Under the spinning chuck of a wafer scrubber, the spindle's upper bearing sits in the top of a 38 mm tube, and this ring on the tube must keep deionised water out of it and blow nitrogen out beneath the chuck. Heights count from the tube's top: its upper 16 are necked to 33, with nitrogen at 0.2 bar coming out of the neck's side, and a standpipe of 50 outside, which the tube passes through, ends at -31 when the chuck is down. The chuck, on a 12 spindle at up to 9500 rpm, has a 26 hub that starts at +7 with a recess 20 x 6 in its underside, a set screw at +17 and a 70 disc from +30 to +35 that holds the wafer; ring and chuck rise together between belts that leave 126 clear, and 80 rings are needed a year.

The ring is a dish on a collar, turned from aluminium in two chuckings and nickel plated against the water. The collar's 38.05 bore fits the tube, held by an M4 set screw, and closes the space round the neck into a nitrogen gallery. Six 2 mm holes lead from there up under the chuck.

Water is kept out in steps. The holes open on a step 4 above the gutter's floor, and four 5 mm holes drain the gutter. Round the spindle an 18 mm neck rises 5 into the hub's recess, 1 clear of it, so the turning hub slings water away from the gap.

With the chuck down, a lip of 53 bore hangs 3 over the standpipe's rim and roofs it.

The dish is 76 inside, 3 clear of the disc all round, which is where the nitrogen leaves. Outside it is 90, well within the belts, and its rim ends 6 under the wafer. A 5 mm side hole admits the key for the chuck's screw.

The part in OpenSCAD (millimetres):

```openscad
// Air ring. Roofs the upper bearing and the standpipe. Nitrogen comes from round the quill's neck through six holes; water leaves the gutter through four.
// The quill is the 38 tube. The part's z = 0 is the ring's foot, 34 below the tube's top; the heights in the list below count from the machine's floor, where the tube's top is 835.

$fn = 180;
eps = 0.01;

CHUCK_D = 70;
CHUCK_SCREW_Z = 852;
AIR_RING_D = 90;
AIR_RING_Z = 801;
AIR_RING_TOP = 864;
AIR_RING_COLLAR = 58;
AIR_RING_SCREW_Z = 812.5;
CHUCK_SKIRT = [20, 6];
GUTTER_Z = 837;
OUTLET_Z = 841;
NECK_Z = 847;
QUILL_D = 38;
QUILL_BORE = 24;
QUILL_TOP = 835;
QUILL_NECK = [33, 16];
SPINDLE_D = 12;
STANDPIPE_BORE = QUILL_D + 2;

seat = QUILL_TOP - AIR_RING_Z;
gutter = GUTTER_Z - AIR_RING_Z;
outlets = OUTLET_Z - AIR_RING_Z;
neck = NECK_Z - AIR_RING_Z;
top = AIR_RING_TOP - AIR_RING_Z;
collar = AIR_RING_COLLAR / 2;
rim = AIR_RING_D / 2;
cup = CHUCK_D / 2 + 3;

function on_circle(radius, angle) = [radius * cos(angle), radius * sin(angle)];

// A round bar along z, from span[0] to span[1], at each centre.
module bar(d, span, centres = [[0, 0]]) {
    for (c = centres)
        translate([c[0], c[1], span[0]])
            cylinder(d = d, h = span[1] - span[0]);
}

module along_x() {
    rotate([90, 0, 90]) children();
}

difference() {
    union() {
        rotate_extrude()
            polygon([
                [0, 0], [collar, 0], [collar, seat - 2], [rim, seat - 2], [rim, top - 2],
                [rim - 2, top], [cup, top], [cup, gutter], [0, gutter]
            ]);
        bar(44, [gutter - eps, outlets]);
        bar(CHUCK_SKIRT[0] - 2, [gutter - eps, neck]);
    }
    bar(STANDPIPE_BORE + 13, [-eps, 5]);
    bar(QUILL_D + 0.05, [-eps, seat]);
    bar(QUILL_BORE + 1, [-eps, seat + 1]);
    bar(SPINDLE_D + 1, [-eps, neck + eps]);
    bar(2, [seat - eps, outlets + eps], [for (angle = [0:60:300]) on_circle((QUILL_D + QUILL_NECK[0]) / 4, angle)]);
    bar(5, [-eps, gutter + eps], [for (angle = [45:90:315]) on_circle(cup - 4, angle)]);
    along_x() bar(4, [0, collar + eps], [[0, AIR_RING_SCREW_Z - AIR_RING_Z]]);
    along_x() bar(5, [0, rim + eps], [[0, CHUCK_SCREW_Z - AIR_RING_Z]]);  // for the key of the chuck's screw
}
```
